- Function: closes the free end of a rotating scrubbing roller and holds its bearing.
- Datum: the roller's end plane, depth measured inward, mm.
- Roller tube: PVC, 56 outside, 51 bore, starts at depth 2.5; its bore has a 1 mm chamfer. Bonded joint.
- Bristle sleeve: on the tube, and must not creep off its end.
- Bearing: 608, 22 outside, 7 wide, outer face at the end plane, on a fixed 8 mm stub that reaches 10.5 deep.
- Face seal: fixed, 26 outside, rubs lightly on the end plane round the bearing.
- Forces: 25 N along the axis, pressing the roller on the bearing; about 12 N across it. 750 rpm at most.
- Constantly wet with detergent and grit.
- Quantity: 3,000 a year, two per robot.

The plug must keep a bearing true in a wet roller. Glass-filled nylon, PA6-GF30, is stiff enough and moulds cheaply, but shrinkage and draft would spoil a bearing seat. So the seat is moulded undersize at about 21 mm and then turned to 22.03 mm, 7 mm deep, and the bearing is bonded in. A shoulder 2.5 mm thick behind it takes the 25 N thrust; its 18 mm hole clears the stub.

The outside is a spigot, 50.95 mm at its root, that goes into the tube to depth 14 with 0.6° of draft. That leaves a thin gap for adhesive. The 1.2 mm radius at its root fits the tube's chamfer.

A flange 58 mm across and 2.5 mm thick covers the tube's end. It stands 1 mm above the tube and keeps the bristle sleeve in place. Its flat outer face is the running surface for the seal. Spigot and bearing boss are separate rings, so no section is thick.

CAD program (build123d, mm):

```python
"""Idler plug."""

import math
from build123d import *

CUT = Mode.SUBTRACT
X = Vector(1, 0, 0)
Z = Vector(0, 0, 1)
THIN = 2.5
DRAFT = 1
SLIGHT = 0.6
THIN_ROOT_R = 1.2
CORE_R = 28
PLUG_R = 29


def tan(degrees):
    return math.tan(math.radians(degrees))


def polygon(points):
    """A face through (u, v) or (u, v, corner radius)."""
    face = Face(Wire.make_polygon([p[:2] for p in points]))
    for u, v, r in (p for p in points if len(p) == 3):
        face = face.fillet_2d(r, [min(face.vertices(), key=lambda corner: math.dist((corner.X, corner.Y), (u, v)))])
    return face if face.normal_at().Z > 0 else -face


def taper(d, start, end, draft=DRAFT):
    """A round boss or core pin on the z axis, d across at start and narrowing toward the end."""
    length = abs(end - start)
    return Solid.make_cone(d / 2, d / 2 - length * tan(draft), length, Plane((0, 0, start), X, Z * (end - start)))


def rod(d, start, end):
    return Solid.make_cylinder(d / 2, abs(end - start), Plane((0, 0, min(start, end))))


def turned(profile):
    """A solid of revolution about z through (radius, z) or (radius, z, corner radius)."""
    return Solid.revolve(Plane.XZ * polygon(profile), 360, Axis.Z)


def corners(solid, where, hollow=True):
    """A solid's sharp inside corners, or its outside ones, whose middles pass a test."""
    sides, found = {}, []
    for face in solid.faces():
        for edge in face.edges():
            sides.setdefault(edge, []).append(face)
    for edge, faces in sides.items():
        if len(faces) == 2 and edge.length > 0.01 and where(middle := edge @ 0.5):
            one, other = [face.normal_at(middle) for face in faces]
            if one.get_angle(other) > 26 and solid.solid().is_inside(middle + (one - other).normalized() * 0.05) == hollow:
                found.append(edge)
    return found


def level(*heights):
    return lambda point: any(abs(point.Z - z) < 0.01 for z in heights)


PLUG_L, PLUG_D = 22, 2 * (CORE_R - THIN) - 0.05
PLUG_SEAT = [(11.4, 0), (11.015, 0.4), (11.015, 7), (9, 7)]  # of a 608 bearing, turned and bonded


def idler_plug_moulding():
    with BuildPart() as part:
        add([taper(2 * PLUG_R, THIN, 0), taper(PLUG_D, THIN, PLUG_L - 8, SLIGHT)])
        add(taper(2 * (CORE_R - 2 * THIN), PLUG_L, THIN, SLIGHT), mode=CUT)
        add(taper(27.4, THIN, 9.5))
        fillet(corners(part.part, level(THIN)), THIN_ROOT_R)
        add([taper(21.2, 0, 6.6), rod(18, 0, 10)], mode=CUT)
    return part.part


with BuildPart() as part:
    add(idler_plug_moulding())
    add(turned([(0, 0), *PLUG_SEAT, (0, PLUG_SEAT[-1][1])]), mode=CUT)

result = part.part
```
